- Closes the rear end of a carrier's hull and carries its switches, fuses and radio receiver. Ten a year.
- Datum: centreline (x, positive to the left) and floor (z).
- Hull walls end here: outer faces at x ±174 up to z 240, flaring to ±198 at z 274; floor underside z 120, lid top z 374.
- Four 22 mm panel devices at (-28, 246), (-28, 150), (-20, 200), (28, 200).
- Three M12 cable glands at (10, 264), (36, 264), (-80, 264).
- Fuse 64 x 28 mm at (-25, 345) and fuse box 40 x 50 mm at (-35, 297), both with leads from behind; M4 ears 80 and 56 mm apart.
- Receiver at (100, 300), M4 ears 128 mm apart. Earth screw M4 at (10, 150), on the inner face, for the earth lead of the 230 V inlet; its lug is 9 mm across.
- Beacon post: two M8 screws at (-125, 300) and (-137, 345). A person may pull it with 200 N, 250 mm above the upper screw.
- Hands reach here daily; splashes.

The beacon post sets the thickness. A pull of 200 N acts 295 mm above the lower M8 screw, and the two screws differ by 45 mm in height, so the upper one sees 200 × 295 / 45 = 1.3 kN. An 8 mm plate gives them a full diameter of thread, with no nuts inside the closed hull.

It is a flat laser-cut blank of S235, welded to the walls and powder-coated. Its outline follows the flare: 1 mm beyond the walls below, flush with them above. It ends at z 372, just under the lid's top. The corners have a 3 mm radius and the outline is broken 0.5 mm on both faces, since hands meet it.

Panel holes are 22.5 mm. The fuse and the fuse box get windows of 52 x 16 and 28 x 38 mm, which leave a 6 mm rim all round for their bodies to seat on. The M4 holes are threaded in the plate. Powder insulates, so a spot 12 mm across round the earth screw's hole is masked on the inner face, and the lug seats on bare steel.

The model, in FreeCAD:

```python
"""Rear plate."""

import FreeCAD as App
import Part
from FreeCAD import Vector

EDGE_BREAK = 0.5  # on the cut edges of plates that a hand meets


def round_corners(solid, radius):
    """Fillets the edges that run through the thickness, along Y."""
    return solid.makeFillet(radius, [e for e in solid.Edges if e.BoundBox.YLength > 1])


def drill(plate, places, d):
    """Plain holes through the plate, at (x, z)."""
    tools = [Part.makeCylinder(d / 2, REAR_T + 2, Vector(x, HULL_REAR - 1, z), Vector(0, 1, 0)) for x, z in places]
    return plate.cut(tools)


def pocket(plate, place, width, height, corner):
    x, z = place
    tool = Part.makeBox(width, REAR_T + 2, height, Vector(x - width / 2, HULL_REAR - 1, z - height / 2))
    return plate.cut(round_corners(tool, corner))


def break_edges(plate):
    """Chamfers the outline of a plate on both of its faces."""
    return plate.makeChamfer(EDGE_BREAK, [e for e in plate.Edges if e.BoundBox.YLength < 1])


SIDES = (1, -1)
HULL_REAR = 836
HULL_FLOOR = 120
HULL_TOP = 368
HULL_LOW = 174
HULL_HIGH = 198
FLARE = (240, 274)
REAR_T = 8
END_TOP = HULL_TOP + 4
REAR_OUTLINE = [(HULL_LOW + 1, HULL_FLOOR), (HULL_LOW + 1, FLARE[0] - 2), (HULL_HIGH, FLARE[1] - 3), (HULL_HIGH, END_TOP)]
# a boxed unit that two M4 screws hold by its ears: size, ears, place (x, z)
FUSE, FUSE_BOX = ((64, 28, 30), 80, (-25, 345)), ((40, 50, 20), 56, (-35, 297))
RECEIVER = ((110, 80, 52), 128, (100, 300))
REAR_UNITS = (RECEIVER, FUSE, FUSE_BOX)
WINDOW_RIM = 6
PANEL_DEVICES = [(-28, 246), (-28, 150), (-20, 200), (28, 200)]  # stop socket, station socket, isolator, mains inlet
HULL_EARTH = (10, 150)
PANEL_HOLE = 22.5
GLANDS = [(10, 264), (36, 264), (-80, 264)]
STALK_BOLTS = [(-125, 300), (-137, 345)]


def unit_screws(unit):
    size, ears, (x, z) = unit
    return [(x + s * ears / 2, z) for s in SIDES]


def end_plate(y, half, thickness):
    outline = [Vector(x, y, z) for x, z in [*half, *[(-x, z) for x, z in reversed(half)]]]
    face = Part.Face(Part.makePolygon([*outline, outline[0]]))
    plate = face.extrude(Vector(0, thickness, 0))
    return break_edges(round_corners(plate, 3))


part = end_plate(HULL_REAR, REAR_OUTLINE, REAR_T)
part = drill(part, PANEL_DEVICES, PANEL_HOLE)
part = drill(part, GLANDS, 12)
part = drill(part, [*[at for unit in REAR_UNITS for at in unit_screws(unit)], HULL_EARTH], 4)
for size, ears, place in (FUSE, FUSE_BOX):
    part = pocket(part, place, size[0] - 2 * WINDOW_RIM, size[1] - 2 * WINDOW_RIM, 4)
part = drill(part, STALK_BOLTS, 8)

result = part
Part.show(result)
```
